Two of these turn side by side in a toy's gear case, and each swings one leg. One design must serve both places. y is forward from the legs' middle plane, in mm.

- Leg: 3.8 thick at y 0, with a slot 5.25 wide; the pin's throw is 3.
- Case: rear bore 11.6, y 2.6 to 4.1; front bore from a post end at y 7.4 to y 13.5, narrowing by 0.7° a side from 5.35 to 5.2.
- The other crank: 25.05 away, meshing, turning the opposite way, its pin half a turn apart.
- Driver: 10 teeth, module 0.5, 20°, shifted by 0.3, 15.2 away, y 4.3 to 7.6. Ratio 5 to 1.
- Assembly jig: a pin through a 2.1 hole in the case, 8.2 from the axis, in line with the crank pin.
- Load: 30 mN m, so about 10 N on the pin, more near the ends of the leg's swing; 90 rpm.
- Needed: 200,000 a year.

The leg's load hangs outside the case, so the crank needs a wide stance. Behind, a journal of 11.4 mm runs in the case floor. In front, a 5 mm trunnion reaches to y 13.3. The journal is that large because it has to contain the pin: 3 mm of throw and 2.5 mm of radius make 5.5 mm. Pin, journal and gear are therefore one acetal moulding with nothing to assemble, and it passes through the wall from inside.

Five to one gives 50 teeth. For two equal gears to mesh with their pins half a turn apart, the first tooth stands a quarter pitch, 1.8 degrees, off the pin's line. A 2.1 mm hole on that line takes the jig's pin, so nobody has to count teeth.

The pin is 5 mm across and ends flush with the leg's far face. It starts 0.3 mm inside the journal, at y 2.45. If it started on the journal's end face, where a 0.3 mm chamfer leaves a radius of only 5.4 mm, it would overhang by 0.1 mm, an undercut that holds the mould. Pin, journal and trunnion are hollow, which keeps the walls even and avoids sink marks on the running faces.

The part in CadQuery (millimetres):

```python
"""Crank gear, built along z, which is the brief's y with the same zero."""

import math
import cadquery as cq

THIN = 1.5
DRAFT = 1.0
RIB_DRAFT = 0.7
MODULE = 0.5
PRESSURE = 20
BACKLASH = 0.05
CRANK_TEETH = 50
THROW = 3
CRANK_PIN = 5
JOURNAL = 11.4
TRUNNION = 5
TIMING_R, TIMING_D = 8.2, 2.1  # a jig pin through the case floor and this hole sets each crank
CASE_FLOOR = 4.1
CASE_SPLIT = 12
CRANK_Y = (4.5, 7.2)
LEAD = 0.3
FUNNEL = 0.8
LEG_T = 3.8


def tan(degrees):
    return math.tan(math.radians(degrees))


def teeth(count, shift, z, turn=0.0):
    """Involute teeth; the middle of the first lies at turn."""
    pitch = MODULE * count / 2
    base, root, tip = pitch * math.cos(math.radians(PRESSURE)), pitch + MODULE * (shift - 1.25), pitch + MODULE * (shift + 1)
    involute = lambda r: math.tan(a := math.acos(min(base / r, 1))) - a
    thick = MODULE * (math.pi / 2 + 2 * shift * tan(PRESSURE)) - BACKLASH
    half = lambda r: math.degrees(thick / (2 * pitch) + involute(pitch) - involute(r))
    start = max(base, root)
    radii = [start + (tip - start) * k / 4 for k in range(5)]

    def spot(r, s, k):
        angle = math.radians(turn + 360 * k / count + s * half(r))
        return r * math.cos(angle), r * math.sin(angle)

    wheel = cq.Workplane("XY", origin=(0, 0, z)).moveTo(*spot(start, -1, 0))
    for k in range(count):
        if k:
            wheel = wheel.lineTo(*spot(start, -1, k))
        wheel = (
            wheel.spline([spot(r, -1, k) for r in radii[1:]], includeCurrent=True)
            .lineTo(*spot(tip, 1, k))
            .spline([spot(r, 1, k) for r in radii[-2::-1]], includeCurrent=True)
        )
    return wheel.close()


def hub(d, z0, z1, draft=0.0, x=0.0):
    """A hub or bore at x: d across at z0, and wider by the draft toward z1."""
    height = abs(z1 - z0)
    origin, direction = cq.Vector(x, 0, z0), cq.Vector(0, 0, z1 - z0)
    if draft:
        return cq.Solid.makeCone(d / 2, d / 2 + height * tan(draft), height, origin, direction)
    return cq.Solid.makeCylinder(d / 2, height, origin, direction)


CRANK_TOOTH = 90 / CRANK_TEETH  # a quarter pitch off the pin, so that two like gears mesh


def make_crank_gear():
    back, front = CRANK_Y
    face, end = LEG_T / 2 + 0.25, CASE_SPLIT + THIN - 0.2
    return (
        teeth(CRANK_TEETH, 0, back, CRANK_TOOTH)
        .extrude(front - back)
        .cut(hub(20.6, back + 1.5, front, 10))
        .union(hub(JOURNAL + 0.4, front, back, DRAFT))
        .union(hub(JOURNAL + 2, CASE_FLOOR + 0.1, back))
        .union(hub(JOURNAL, face, back))
        .faces("<Z").edges().chamfer(LEAD)
        .cut(hub(7.4, face + THIN, front, DRAFT))
        .union(hub(TRUNNION, end, face, RIB_DRAFT))
        .faces(">Z").edges().chamfer(FUNNEL / 2)
        .cut(hub(2.3, face + THIN, end, RIB_DRAFT))
        .union(hub(CRANK_PIN, -LEG_T / 2, face + LEAD, x=THROW))  # runs in past the journal's chamfer, which it would overhang
        .faces("<Z").edges().chamfer(0.3)
        .cut(hub(1.8, face, -LEG_T / 2, RIB_DRAFT, x=THROW))
        .cut(hub(TIMING_D, back, front, x=TIMING_R))
    )


result = make_crank_gear()
```
